A height radar looks down through a window in the belly skin of a spraying drone. Design what holds it level there and keeps spray out of the body.

- Radar: 78 mm across the aircraft, 58 along it, 32 high, 110 g. Its upright corners are rounded to a 10 mm radius. In its top are two M4 threads, 56 mm apart across the aircraft, and between them a cable plug that needs an 18 mm opening.
- Skin: ABS, 3 mm thick, painted outside, with a window of 82 × 62 mm whose corners have a 12 mm radius. It is slightly curved and rises about 14° towards the nose. At the window's centre its inner face lies about 17 mm above the radar's lower face.
- No screws may show outside.
- The radar must come out downward for replacement.
- Vibration from the rotors, rain and crop chemicals.
- Quantity: 12 a year.

The radar must be level while the skin slopes and curves, so the part is a hood with a level roof and a rim cut to the skin's inner surface. Its wall is low towards the nose and high towards the tail. Printed in PA12, that fitted rim costs nothing extra, and a dozen a year would never pay for a mould.

The pocket is 80 × 60 mm, 1 mm larger than the radar on each side, so the radar slides in from below. It bears through a 1 mm EPDM gasket against a 4 mm roof, 33 mm above its lower face. Two 4.5 mm holes, 56 mm apart, take its screws from inside the body, and an 18 mm hole lets the plug through. Without the gasket nothing would seal these three holes: spray can rise through the 1 mm gap round the radar and would creep over its top into the body. The gasket is cut to the radar's outline, with the same three holes, and goes in with the radar. The pocket is 1 mm deeper for it, so the radar keeps its height. M4 × 10 screws reach 5 mm into the radar's threads.

The outside measures 104 × 84 mm. This gives a rim that overlaps the window by 11 mm all round, wide enough to bond and seal without a single screw through the skin. A gap of 0.1 mm is left for the adhesive.

The part in CadQuery (millimetres):

```python
"""Radar mount. A hood bonded over the window in the belly skin.

The origin is the aircraft's: the nose points to -y, z is up, and the middle of the radar's lower face is at RADAR_AT.
"""

import cadquery as cq

CLEARANCE = {3: 3.4, 4: 4.5, 5: 5.5, 6: 6.6, 8: 9, 10: 11}  # ISO 273 medium
RADAR, RADAR_AT, RADAR_SCREWS, RADAR_ROOF = (78, 58, 32), (0, -1060, 714), 56, 4
RADAR_GASKET = 1  # EPDM between radar and roof, with the roof's three holes
BOND = 0.1
BELLY_Z = 688
BELLY_ROWS = [
    (-1400, (520, 890), (430, 878), (340, 866), (250, 852), (160, 840), (80, 828), (0, 822)),
    (-1270, (560, 862), (465, 850), (370, 838), (275, 822), (180, 806), (90, 794), (0, 788)),
    (-1140, (620, 836), (520, 822), (420, 804), (320, 786), (220, 770), (110, 754), (0, 746)),
    (-1000, (680, 800), (580, 786), (480, 770), (380, 752), (280, 742), (140, 716), (0, 710)),
    (-880, (720, 770), (620, 748), (520, 726), (430, 706), (330, 696), (160, BELLY_Z), (0, BELLY_Z)),
    *[(y, (720, 775), (630, 742), (545, 704), (450, BELLY_Z), (340, BELLY_Z), (170, BELLY_Z), (0, BELLY_Z)) for y in (-760, -600, -380, -120, 140, 380, 580, 740)],
    (880, (720, 790), (630, 760), (545, 730), (450, 716), (340, 710), (170, 702), (0, 700)),
    (1030, (720, 810), (630, 786), (545, 760), (450, 746), (340, 738), (170, 728), (0, 726)),
    (1180, (720, 850), (630, 826), (545, 800), (450, 786), (340, 778), (170, 768), (0, 766)),
]
PAN_WALL = 3


def both_halves(half):
    """A right half outline, completed by its mirror image."""
    return half + [(-p[0], *p[1:]) for p in reversed(half) if p[0]]


def blend(points, t):
    """Point at t (0 to 1) of the smooth cubic curve that a row of control points spans."""
    s = t * (len(points) - 3)
    k = min(max(int(s), 0), len(points) - 4)
    f = s - k
    weights = ((1 - f) ** 3, 3 * f**3 - 6 * f * f + 4, -3 * f**3 + 3 * f * f + 3 * f + 1, f**3)
    return tuple(sum(w * p[i] for w, p in zip(weights, points[k:])) / 6 for i in range(3))


NET = [[(-x, y, z) for x, z in both_halves(half)] for y, *half in BELLY_ROWS]


def surface(u, v):
    """Point and outward normal of the styling net; u runs from nose to tail, v across."""
    def at(a, b):
        return cq.Vector(*blend([blend(row, b) for row in NET], a))
    step = 0.0001
    return at(u, v), (at(u, v + step) - at(u, v - step)).cross(at(u - step, v) - at(u + step, v)).normalized()


def skin(out=0.0):
    """The belly as one lofted solid, grown by out."""
    stations, spans = 39, 30
    sections = []
    for i in range(stations + 1):
        points = [point + normal * out for point, normal in (surface(i / stations, j / spans) for j in range(spans + 1))]
        if i in (0, stations):
            points = [cq.Vector(p.x, points[len(points) // 2].y, p.z) for p in points]
        sections.append(cq.Wire.assembleEdges([
            cq.Edge.makeSpline(points, parameters=list(range(len(points)))),
            cq.Edge.makeLine(points[-1], points[0]),
        ]))
    return cq.Solid.makeLoft(sections)


height = RADAR[2] + RADAR_GASKET + RADAR_ROOF

pocket = (
    cq.Workplane("XY", origin=RADAR_AT)
    .rect(RADAR[0] + 2, RADAR[1] + 2)
    .extrude(RADAR[2] + RADAR_GASKET)
    .edges("|Z")
    .fillet(10)
)
center_hole = cq.Workplane("XY", origin=RADAR_AT).circle(18 / 2).extrude(height)
screw_holes = (
    cq.Workplane("XY", origin=RADAR_AT)
    .rarray(RADAR_SCREWS, 1, 2, 1)
    .circle(CLEARANCE[4] / 2)
    .extrude(height)
)

mount = (
    cq.Workplane("XY", origin=RADAR_AT)
    .rect(RADAR[0] + 26, RADAR[1] + 26)
    .extrude(height)
    .edges("|Z")
    .fillet(20)
    .cut(pocket)
    .cut(center_hole)
    .cut(screw_holes)
    .intersect(cq.Workplane(obj=skin(-PAN_WALL - BOND)))
)

result = mount
```
